Between a drone's arm and its motor we need a mount, 400 a year. Take the rotor's axis as datum, with distances running back along the arm.

The arm is a box tube 12 mm wide that ends 30 mm short of the axis. The mount lies on its flat top, held by M3 through bolts at 44 and 74 mm. The motor's three leads rise out of the tube at 59 mm, through an 8 mm hole with a grommet.

The motor is 45 mm across and stands on the mount. It takes four M3 screws from below on a 25 mm circle, at 45° to the arm. In the middle its shaft, with a 7 mm clip, reaches 1 mm below the base. It draws cooling air through 6 mm holes in its base, 13 mm from the axis, in line with the arm and across it.

Peak thrust is 24.5 N upward, peak torque 0.6 N m.

Thrust tries to peel the mount off the tube, so the bolt at 44 mm is the critical place: 24.5 × 44 = 1,080 N mm. There the plate is 14 mm wide less a 3.3 mm hole. At 4 mm thick that gives 28.5 mm³ and 38 MPa, far below the yield of 6061-T6 at about 275.

Everything the mount needs lies in one plane, so it is a flat plate cut by laser, then deburred and anodised. No forming or tooling is needed.

The motor sits on a 57 mm disc, which runs into a narrow tail along the tube with 12 mm fillets, since the bending changes section there. An 11 mm hole clears shaft and clip. Round it I cut three windows between radii of 9 and 24 mm, so that air reaches the motor's base. Ribs of 6 mm and 9 mm bosses carry the screws. The quarter toward the arm has no window, because all the load passes through it.

CAD program (CadQuery, mm):

```python
"""Motor plate."""

from math import sqrt
import cadquery as cq

ROTOR_R = 430
M3_CLEAR = 3.3
ARM_W = 12
MOUNT_BOLTS = (356, 386)
LEAD_HOLE_X, LEAD_HOLE_D = 371, 8
MOUNT_D, MOUNT_T, MOUNT_TAIL_W = 57, 4, 14
MOUNT_VENTS, MOUNT_RIB, MOUNT_BOSS = (9, 24), 6, 9
MOTOR_PCD = 25


def square(side, y=0):
    return [(i * side / 2, y + j * side / 2) for i in (1, -1) for j in (1, -1)]


def outline(points, r):
    """A polygon with all its corners rounded."""
    return cq.Sketch().polygon(points + points[:1]).vertices().fillet(r)


def mirrored(half):
    """The whole of an outline that is given above the x axis."""
    return half + [(x, -y) for x, y in reversed(half)]


MOTOR_SCREWS = square(MOTOR_PCD / sqrt(2))

# cooling air for the windings; the side toward the arm stays whole
vents = (
    cq.Workplane("XY")
    .circle(MOUNT_VENTS[1])
    .circle(MOUNT_VENTS[0])
    .extrude(MOUNT_T)
    .cut(cq.Workplane("XY").pushPoints(MOTOR_SCREWS).circle(MOUNT_BOSS / 2).extrude(MOUNT_T))
)
for angle in (45, -45):
    rib = cq.Workplane("XY").rect(MOUNT_D, MOUNT_RIB).extrude(MOUNT_T)
    vents = vents.cut(rib.rotate((0, 0, 0), (0, 0, 1), angle))
vents = vents.cut(
    cq.Workplane("XY")
    .polyline([(0, 0), (-MOUNT_D, MOUNT_D), (-MOUNT_D, -MOUNT_D)])
    .close()
    .extrude(MOUNT_T)
)
vents = (
    vents.edges("|Z")
    .filter(lambda e: sqrt(e.Center().x ** 2 + e.Center().y ** 2) > MOUNT_VENTS[1] - 1)
    .fillet(2)
)

tail, w = MOUNT_BOLTS[0] - ROTOR_R - 6, MOUNT_TAIL_W / 2
arm = outline(mirrored([(tail, ARM_W / 2), (LEAD_HOLE_X - ROTOR_R, w), (0, w)]), 4)

result = (
    cq.Workplane("XY")
    .circle(MOUNT_D / 2)
    .extrude(MOUNT_T)
    .union(cq.Workplane("XY").placeSketch(arm).extrude(MOUNT_T))
    .edges("|Z")
    .filter(lambda e: -MOUNT_D / 2 < e.Center().x < -10 and abs(e.Center().y) > 1)
    .fillet(12)
    .pushPoints(MOTOR_SCREWS + [(x - ROTOR_R, 0) for x in MOUNT_BOLTS])
    .circle(M3_CLEAR / 2)
    .cutBlind(MOUNT_T)
    .pushPoints([(LEAD_HOLE_X - ROTOR_R, 0)])
    .circle(LEAD_HOLE_D / 2)
    .cutBlind(MOUNT_T)
    .pushPoints([(0, 0)])
    .circle(11 / 2)
    .cutBlind(MOUNT_T)
    .cut(vents)
)
```
